This is the floor of a four-nest welding fixture of up to 1,200 kg. Datum: its centre, x across, y along.

Two slim nests are held by M12 screws at (428, 411), (428, 726), (682, 411), (682, 911) and at (-428, -910), (-428, -595), (-682, -910), (-682, -410). Air cylinders, 122 × 76 mm, end 4 mm above the floor at (392, 799) and (-392, -522), with hose fittings on their inner side.

Two long nests lie turned 22.5° clockwise. Their first M12 screws are at (162, -797) and (-418, 184), the others at (0, 670), (347, -20), (347, 670) from there, outward and along.

Beams cross at y = ±411; their legs pass down between x = ±218 and ±329. The floor itself stands on eight welded legs, tubes of 88.9 mm, at (390, -945), (620, -190), (590, 347), (590, 965) and the same after a half turn. Two 8 mm rails are welded under it along x = ±366. Underneath hang a distributor (M10, at ±85, -310) and, on M6, a coupling (±35, -1145) and hose clips (±405, ±250; 0, -600; 0, -880). A hose and a cable rise through the floor to each nest, near (623, 799), (-623, -522), (561, -396) and (-416, 749).

Stay within 1,350 mm of the centre. Two a year.

The floor has to carry beams and nests at scattered points and still be light. I cut it from 20 mm S235 plate, which gives the M12 screws 18 mm of engaged thread. Its ends are arcs of 1,225 mm radius, and it is 1,640 mm wide at most.

A central window of 690 × 1,090 mm is entered by two tongues, 420 mm wide, that carry the beams. The gaps beside them, 135 mm wide, let the beams' legs through. This window alone saves 0.53 m² × 0.02 m × 7,850 kg/m³ = 83 kg, and further windows lie under the nests.

Notches of 168 × 86 mm open the floor under the two air cylinders and reach 33 mm further on the side of their fittings.

The M6 holes are blind from below. All holes are drilled after the frame is welded and stress relieved, so the pull of the welds doesn't shift them.

CAD program (build123d, mm):

```python
"""Deck."""

import math
from collections import namedtuple
from build123d import *

PLATE = 20                                              # thickness of the deck
PITCH = {4: 0.7, 5: 0.8, 6: 1, 8: 1.25, 10: 1.5, 12: 1.75, 16: 2}
TAP_DRILL = {5: 4.2, 6: 5, 8: 6.8, 10: 8.5, 12: 10.2, 16: 14}
DRILL_ANGLE = 140
Pattern = namedtuple("Pattern", "thread screws dowel dowels")
DECK_RADIUS = 1225
DECK_HALF_WIDTH = 700
DECK_WING = [(820, -290), (790, -140), (DECK_HALF_WIDTH, 200)]
DECK_WING_START = 445                                   # x at which the slanted edge leaves the arc
WINDOW_HALF, WINDOW_END, TONGUE_HALF, TONGUE_TIP = 345, 545, 210, 280
END_WINDOW = [(-53, -1085, 15), (-53, -640, 15), (-160, -640, 15), (-302, -750, 15), (-302, -1085, 15)]
SLANT_WINDOW = [(35, -1108, 12), (110, -885, 12), (330, -885, 12), (250, -1108, 12)]
SIDE_WINDOW = [(462, -100, 15), (620, -100, 15), (620, 270, 15), (462, 270, 15)]
SWING_NOTCH = (-130, 38, 346, 432)                      # outward and along from the first screw of a slim nest (A), for its air cylinder
UNDER_A, UNDER_BEAM = (-675, -515, -885, -425), (-180, 180, 375, 447)       # windows under nest A and under the beams, in x and y
UNDER_B = [(90, 50, 20), (325, 50, 20), (325, 610, 20), (90, 610, 20), (90, 400, 20), (130, 350, 40), (130, 255, 40), (90, 205, 20)]     # outward and along from the first screw of a long nest (B)
DECK_HOLES = [(-170, -310), (-85, -310), (85, -310), (170, -310), (-155, -508), (-88, -527), (88, -527), (155, -508), (135, -683)]
DECK_HOLE = 11                                          # clears M10; two hold the distributor, the other 16 are spare
NESTS = {"A right": ("A", (428, 411), 0, 1), "B right": ("B", (162, -797), 22.5, 1),
         "B left": ("B", (-418, 184), 22.5, -1), "A left": ("A", (-428, -910), 0, -1)}
TAB_DOWEL = 22
TAB = Pattern(12, [(0, 0)], 8, [(TAB_DOWEL, 0)])
Nest = namedtuple("Nest", "base windows tabs back_screws posts dowel_posts pads plate lid datums valves grommets guide")
A = Nest(base=(45, 268, -75, 560), windows=((90, 228, 0, 275), (90, 230, 330, 485)), tabs=(0, 315), back_screws=((254, 0), (254, 500)),
         posts=((70, -45), (243, -50), (68, 535), (215, 530)), dowel_posts=((140, -52), (140, 535)), pads=((70, -45), (243, -50), (68, 535), (215, 530)),
         plate=(26, 294, -280, 600), lid=(140, 141), datums=(((46, -112), (80, -106)), ((268, 182), (260, 128))),
         valves=(195, 135), grommets=((222, 478),), guide=(256, 535))
B = Nest(base=(45, 362, -190, 800), windows=((90, 320, -120, 75), (90, 320, 130, 410), (90, 320, 475, 735)), tabs=(0, 670), back_screws=((347, -20), (347, 670)),
         posts=((125, -160), (255, -160), (66, 400), (338, 462), (130, 770), (325, 770)), dowel_posts=((341, -100), (341, 720)), pads=((255, -160), (66, 420), (345, 462), (325, 770)),
         plate=(42, 368, -297, 990), lid=(140, 275), datums=(((76, -268), (80, -226)), ((342, 400), (342, 356)), ((66, 930), (62, 870))),
         valves=(215, 270), grommets=((313, 298), (300, 95)), guide=(250, 830))
SMALL_SCREW = 6                                         # holds the coupling and the hose clips
COUPLING_Y = -1145
COUPLING_SCREWS = [(-35, 0), (35, 0)]
CLIP_STUD = 10
SUPPLY_LANE = 405
SUPPLY_CLIPS = (-250, 250)
MAIN_CLIPS = (-600, -880)
X, Y, Z = Vector(1, 0, 0), Vector(0, 1, 0), Vector(0, 0, 1)
UP, DOWN = (Align.CENTER, Align.CENTER, Align.MIN), (Align.CENTER, Align.CENTER, Align.MAX)
CUT = Mode.SUBTRACT


class Frame:
    """Axes within the product. In a left-hand nest they are mirrored."""

    def __init__(self, origin=(0, 0, 0), x=X, y=Y, z=Z):
        self.origin, self.x, self.y, self.z = Vector(origin), x, y, z

    def way(self, v):
        a, b, c = v
        return self.x * a + self.y * b + self.z * c

    def local(self, v):
        return Vector(v.dot(self.x), v.dot(self.y), v.dot(self.z))

    def at(self, point):
        return self.origin + self.way(point)

    def sub(self, origin=(0, 0, 0), x=X, y=Y, z=Z):
        return Frame(self.at(origin), self.way(x), self.way(y), self.way(z))

    def face(self, origin, out, across):
        """A joint face: z points out of the tapped piece toward the screw heads."""
        return self.sub(origin, across, out.cross(across), out)

    def location(self, even):
        """A piece that is symmetric in z or y serves both hands: it is turned over."""
        return Location(Plane(self.origin, self.x, self.z if self.right_handed() or even == "y" else -self.z))

    def right_handed(self):
        return self.x.cross(self.y).dot(self.z) > 0

    def unmirrored(self):
        return Frame(self.origin, self.x, self.z.cross(self.x), self.z)

    def flat(self, point=(0, 0, 0)):
        return tuple(self.at(point))[:2]


def heading(degrees):
    return Vector(math.sin(math.radians(degrees)), math.cos(math.radians(degrees)), 0)


def nest_frame(name):
    _, origin, degrees, hand = NESTS[name]
    return Frame((*origin, 0), heading(degrees + 90) * hand, heading(degrees))


def outline(corners):
    """A face through corners (x, y) or (x, y, radius)."""
    points = [c[:2] for c in corners]
    anticlockwise = sum(a[0] * b[1] - b[0] * a[1] for a, b in zip(points, points[1:] + points[:1])) > 0
    with BuildSketch(mode=Mode.PRIVATE) as sketch:
        Polygon(*(points if anticlockwise else points[::-1]), align=None)
        for x, y, radius in (c for c in corners if len(c) == 3):
            fillet(sketch.vertices().sort_by_distance((x, y, 0))[0], radius)
    return sketch.sketch


def oblong(x0, x1, y0, y1, *radius):
    return [(x0, y0, *radius), (x1, y0, *radius), (x1, y1, *radius), (x0, y1, *radius)]


def half_turn(corners):
    return [(-x, -y, *rest) for x, y, *rest in corners]


def round_bar(spots, way, d, length, mode=Mode.ADD):
    with Locations(*[Plane(p, z_dir=way) for p in spots]):
        Cylinder(d / 2, length, align=UP, mode=mode)


def through(points, d):
    with Locations(*points):
        Hole(d / 2)


def shifted(points, at):
    return [(at[0] + x, at[1] + y) for x, y in points]


def drill(spots, out, d, depth):
    """Blind holes that end in the drill's point."""
    with Locations(*[Plane(Vector(p) - out * depth, z_dir=out) for p in spots]):
        Cylinder(d / 2, depth, align=UP, mode=CUT)
        Cone(0, d / 2, d / 2 / math.tan(math.radians(DRILL_ANGLE / 2)), align=DOWN, mode=CUT)


def drilled_depth(thread, depth):
    return depth + 2 * PITCH[thread] + 1


def tap(spots, out, thread, depth):
    drill(spots, out, TAP_DRILL[thread], drilled_depth(thread, depth))
    round_bar(spots, -out, thread, depth, CUT)


def tab_pattern(nest):
    return Pattern(TAB.thread, [(0, v) for v in nest.tabs] + list(nest.back_screws), TAB.dowel, [(TAB_DOWEL, v) for v in nest.tabs])


def in_nest(name, corners):
    return [(*nest_frame(name).flat((u, v, 0)), *rest) for u, v, *rest in corners]


start = (DECK_WING_START, -math.sqrt(DECK_RADIUS ** 2 - DECK_WING_START ** 2))
sides = [(DECK_WING_START, -2 * DECK_RADIUS), start, *DECK_WING, (DECK_HALF_WIDTH, 2 * DECK_RADIUS)]
window = [(WINDOW_HALF, -WINDOW_END, 10), (WINDOW_HALF, WINDOW_END, 10), (TONGUE_HALF, WINDOW_END, 10), (TONGUE_HALF, TONGUE_TIP, 5)]
with BuildPart() as part:
    with BuildSketch():
        Circle(DECK_RADIUS)
        add(outline(sides + half_turn(sides)), mode=Mode.INTERSECT)
        add(outline(window + [(-x, y, r) for x, y, r in window[::-1]][:2] + half_turn(window) + [(x, -y, r) for x, y, r in window[::-1]][:2]), mode=CUT)
        for opening in (END_WINDOW, SLANT_WINDOW, SIDE_WINDOW):
            add(outline(opening), mode=CUT)
            add(outline(half_turn(opening)), mode=CUT)
        for opening in (oblong(*UNDER_A, 20), oblong(*UNDER_BEAM, 20), in_nest("B right", UNDER_B)):
            add(outline(opening), mode=CUT)
            add(outline(half_turn(opening)), mode=CUT)
        for name in ("A left", "A right"):
            add(outline(in_nest(name, oblong(*SWING_NOTCH, 10))), mode=CUT)
    extrude(amount=PLATE / 2, both=True)
    through(DECK_HOLES + half_turn(DECK_HOLES), DECK_HOLE)
    clips = [(s * SUPPLY_LANE, y) for s in (-1, 1) for y in SUPPLY_CLIPS] + [(0, y) for y in MAIN_CLIPS]
    tap([(*p, -PLATE / 2) for p in clips + shifted(COUPLING_SCREWS, (0, COUPLING_Y))], -Z, SMALL_SCREW, CLIP_STUD + 2)
    for name, (kind, *_) in NESTS.items():
        through(in_nest(name, tab_pattern(A if kind == "A" else B).screws), TAB.thread)

result = part.part
```
